Each track of a panel-cleaning crawler runs between two side plates, 94 mm apart. This is the plate next to the body.

From the drive shaft's axis (x forward, z up, mm), it must locate or hold:
- the drive housing's 50 spigot at 0, 0, with four M5 screws behind the plate on a 35 radius at 45°, which must stay reachable;
- a 12 idler axle at x -390, adjustable 19 forward and 5 back, and drawn rearward by a screw;
- four 10 roller axles at x -102, -164, -226 and -288, z -44.1;
- M6 screws for plate spacers at the same x, z 19;
- M8 screws into body standoffs at x -133 and -320, z ±22;
- a sensor arm with M6 screws at x -385 and -403, z 28.

The glass lies at z -80. The idler pulls forward with 350 N; one roller puts 145 N on the plate. Wet outdoor use; 600 a year.

One flat piece can hold all these positions, so I choose 8 mm 6061-T6 plate. A laser cuts the outline and openings. The places that set alignment are then machined in one set-up: the 50.05 mm bore for the housing and the 10.05 mm seats for the roller axles.

The plate is 453 mm long and 112 mm high, and its lower edge stays 24 mm above the glass. Four 10 mm holes round the bore let a key reach the gearbox screws with the plate in place.

At the rear a 12.3 mm slot gives the idler axle 24 mm of travel. Behind it stands a 14 mm web with a 4.5 mm hole drilled in from the edge, through which a screw draws the axle back. The sensor arm's holes are tapped M6. Three windows and two rows of slots take out weight between the loaded points. Powder coat protects the plate. The bore, the axle seats and the M6 threads are masked for it: a coat of 0.06 mm on each wall would take 0.12 mm off holes that have only 0.05 mm of play.

CAD program (FreeCAD, mm):

```python
"""Inner plate in side view: x forward from the drive shaft's axis, y up from the glass, so that the axis lies at y = 80; the thickness runs along z."""

import math

import FreeCAD as App
import Part
from FreeCAD import Vector

CLEARANCE = {3: 3.4, 4: 4.5, 5: 5.5, 6: 6.6, 8: 9}
AXLE_Z = 80
WHEELBASE = 390
BELT_TOOTH_H = 2.5
WHEEL_R = 69.1
ROLLER_D = 45
ROLLER_PITCH = 62
ROLLER_X = [-WHEELBASE / 2 + ROLLER_PITCH * k for k in (1.5, 0.5, -0.5, -1.5)]
ROLLER_Z = AXLE_Z - WHEEL_R + BELT_TOOTH_H + ROLLER_D / 2
INNER_T = 8
PLATE_REAR, PLATE_LOW = -415, 24
INNER_FRONT = 38
INNER_TOP = 136
WINDOW_Z, WINDOW_H = 68, 36
INNER_WINDOWS = [(-80, 68), (-195, 84), (-273, 52)]
TENSION_TRAVEL, TENSION_SLOT, TENSION_WEB = 24, 12.3, 14  # 19 of the travel slackens the track, whose guide rib then passes over the wheels
SPACER_Z = 99
AXLE_SEAT_D = 10.05
STANDOFFS = [(x, z) for x in (-133, -320) for z in (58, 102)]
PILOT_PLAY = 0.05
ACCESS_D = 10
GEARBOX_BOLT_R = 35
HOUSING_PILOT = 50
REAR_SENSOR_Z = 108
SENSOR_ARM_BOLTS = (-385, -403)


def upright_edges(shape):
    """The edges that run through the plate's thickness."""
    return [e for e in shape.Edges if abs(e.CenterOfMass.z - INNER_T / 2) < 0.01]


def hole(x, y, d):
    return Part.makeCylinder(d / 2, INNER_T, Vector(x, y, 0))


def slot(x, y, travel, width):
    """A slot along x, with travel between the centres of its ends."""
    a, r = travel / 2, width / 2
    p1, p2 = Vector(x - a, y - r, 0), Vector(x + a, y - r, 0)
    p3, p4 = Vector(x + a, y + r, 0), Vector(x - a, y + r, 0)
    wire = Part.Wire([
        Part.LineSegment(p1, p2).toShape(),
        Part.Arc(p2, Vector(x + a + r, y, 0), p3).toShape(),
        Part.LineSegment(p3, p4).toShape(),
        Part.Arc(p4, Vector(x - a - r, y, 0), p1).toShape(),
    ])
    return Part.Face(wire).extrude(Vector(0, 0, INNER_T))


def plate_outline(front, top, windows):
    """What the two plates of a track frame have in common."""
    side = Part.makeBox(front - PLATE_REAR, top - PLATE_LOW, INNER_T, Vector(PLATE_REAR, PLATE_LOW, 0))
    side = side.makeFillet(22, [e for e in upright_edges(side) if abs(e.CenterOfMass.y - top) < 0.01])
    side = side.makeFillet(32, [e for e in upright_edges(side) if abs(e.CenterOfMass.y - PLATE_LOW) < 0.01])
    cuts = []
    for x, length in windows:
        window = Part.makeBox(length, WINDOW_H, INNER_T, Vector(x - length / 2, WINDOW_Z - WINDOW_H / 2, 0))
        cuts.append(window.makeFillet(11, upright_edges(window)))
    cuts.append(slot(PLATE_REAR + TENSION_WEB + (TENSION_TRAVEL + TENSION_SLOT) / 2, AXLE_Z, TENSION_TRAVEL, TENSION_SLOT))
    cuts += [hole(x, SPACER_Z, CLEARANCE[6]) for x in ROLLER_X]
    return side.cut(cuts)


plate = plate_outline(INNER_FRONT, INNER_TOP, INNER_WINDOWS)

cuts = [hole(0, AXLE_Z, HOUSING_PILOT + PILOT_PLAY)]  # the drive housing's spigot centres the frame on the shaft
for angle in (45, 135, 225, 315):
    a = math.radians(angle)
    cuts.append(hole(GEARBOX_BOLT_R * math.cos(a), AXLE_Z + GEARBOX_BOLT_R * math.sin(a), ACCESS_D))  # for the key of the gearbox's screws
cuts += [hole(x, ROLLER_Z, AXLE_SEAT_D) for x in ROLLER_X]
cuts += [hole(x, REAR_SENSOR_Z, 6) for x in SENSOR_ARM_BOLTS]
cuts += [hole(x, z, CLEARANCE[8]) for x, z in STANDOFFS]
cuts += [slot(ROLLER_X[2] + ROLLER_PITCH * k, INNER_TOP - 17, 48 - 16, 16) for k in (-2, -1, 0, 1, 2)]
cuts += [slot(-WHEELBASE / 2 + ROLLER_PITCH * k, ROLLER_Z + 1, 38 - 10, 10) for k in (-1, 0, 1)]
cuts.append(Part.makeCylinder(CLEARANCE[4] / 2, TENSION_WEB + 3, Vector(PLATE_REAR, AXLE_Z, INNER_T / 2), Vector(1, 0, 0)))

result = plate.cut(cuts)
Part.show(result)
```
